- Job: closes the front of a small indoor rover's body over its circuit board, and carries a tray above.
- Datum: x from the middle plane, y rearward from midway between the axles, z from the ground.
- Body below: a level ledge at z 140, 3.6 mm wide and widened by a 17 mm round boss at each screw, in a recess from x -106.6 to 106.6 and from y -161.6 back to -6, where it is open, with front corners of R32.6.
- Four M4 x 60 screws go down at (±91.5, -146.5) and (±98, -22) into threads that start at z 96. They also clamp the body's upper shell. Body and deck may shrink differently by 0.8 mm.
- Tray support: lies on top at z 161. Its four M2.5 screws enter 6 mm deep at (±81, -20) and (±81, -126). It has an opening over the board, x ±75 and y -136 to -30, with corners of R12.
- Circuit board: x ±75, y -132 to -16, at z 110. Its plugs, whose middles lie within x ±69 and y -126 to -22, must be reachable with the tray off.
- Warm air must leave to the rear, above z 143.
- Load: 20 N in the tray. Indoors, dry.
- 100 a year.

This is a shallow box lid with a light load, so 3 mm walls in printed PETG are enough, and 100 a year doesn't pay for a mould. It prints top down, which puts the large flat face on the bed; only the counterbores need support.

The lid is 212 mm wide, which leaves 0.6 mm to the recess on each side. Four 13 mm columns run its full height and stand on the ledge, so the long M4 screws squeeze solid plastic and don't bend the roof. Their heads sit at z 148, sunk below the tray support. The screw holes are slots that point at the lid's middle and take up the 0.8 mm of shrinkage.

Four 8 mm bosses hold brass inserts for the tray screws. Between them a 150 x 106 mm window, in line with the tray support's opening, gives access to the board's plugs. The rear row, at y -22, lies 8 mm behind the window's edge and the board 48 mm below the roof's underside, so fingers reach that row at a slant. The tray support lies over the roof, so the air leaves through 21 upright slots of 12 x 3 mm in the rear wall.

The part in CadQuery (millimetres):

```python
"""Front deck."""

from math import atan2, degrees
import cadquery as cq

DRIFT = 0.8  # two long prints may shrink so differently
CLEAR = {2: 2.4, 2.5: 2.9, 3: 3.4, 4: 4.5}
HEAD_ROOM = {2.5: 5, 3: 6.2, 4: 8}
INSERT_LONG = 6
NOSE_SCREWS = [(-91.5, -146.5), (91.5, -146.5)]
WAIST_SCREWS = [(-98, -22), (98, -22)]
DECK_VENTS, DECK_VENT = [(8 * k, 149) for k in range(-10, 11)], (12, 3)  # warm air leaves here, to the rear
LID_HALF, LID_Y, LID_Z, LID_R, LID_WALL, LID_SEAT = 106, (-161, -8), (140, 161), (32, 8), 3, 148
DECK_WINDOW = (-75, 75, -136, -30, 12, 12)  # matches the tray support's opening: the board's plugs are reached through it
TRAY_SCREWS = [(x, y) for y in (-20, -126) for x in (-81, 81)]


def rod(d, a, b, at):
    return cq.Workplane("XY", origin=(0, 0, a)).pushPoints(at).circle(d / 2).extrude(b - a)


def drift_slots(d, play, a, b, at, toward=(0, 0)):
    """Holes drawn out by play along the line to the place that locates the piece."""
    holes = cq.Workplane("XY")
    for x, y in at:
        angle = degrees(atan2(y - toward[1], x - toward[0]))
        holes = holes.add(cq.Workplane("XY", origin=(x, y, a)).slot2D(d + play, d, angle).extrude(b - a))
    return holes.combine()


def plan(x0, x1, y0, y1, front_r, back_r, a, b):
    """A block from a to b with its corners at y0 and at y1 rounded."""
    return (
        cq.Workplane("XY", origin=((x0 + x1) / 2, (y0 + y1) / 2, a))
        .rect(x1 - x0, y1 - y0)
        .extrude(b - a)
        .edges("|Z and <Y")
        .fillet(front_r)
        .edges("|Z and >Y")
        .fillet(back_r)
    )


low, high = LID_Z
lid_screws = NOSE_SCREWS + WAIST_SCREWS
inside = plan(
    LID_WALL - LID_HALF, LID_HALF - LID_WALL,
    LID_Y[0] + LID_WALL, LID_Y[1] - LID_WALL,
    LID_R[0] - LID_WALL, LID_R[1] - LID_WALL,
    low, high - LID_WALL,
)
vents = (
    cq.Workplane("XZ", origin=(0, LID_Y[1], 0))
    .pushPoints(DECK_VENTS)
    .slot2D(*DECK_VENT, 90)
    .extrude(LID_WALL)
)

lid = (
    plan(-LID_HALF, LID_HALF, *LID_Y, *LID_R, low, high)
    .cut(inside)
    .union(rod(13, low, high, lid_screws))
    .union(rod(8, high - 9, high, TRAY_SCREWS))
    .cut(rod(HEAD_ROOM[4], high, LID_SEAT, lid_screws))
    .cut(drift_slots(CLEAR[4], DRIFT, LID_SEAT, low, lid_screws, (0, sum(LID_Y) / 2)))
    .cut(rod(2.5 + 1, high, high - (INSERT_LONG + 1.5), TRAY_SCREWS))
    .cut(plan(*DECK_WINDOW, high - LID_WALL, high))
    .cut(vents)
)

result = lid
```
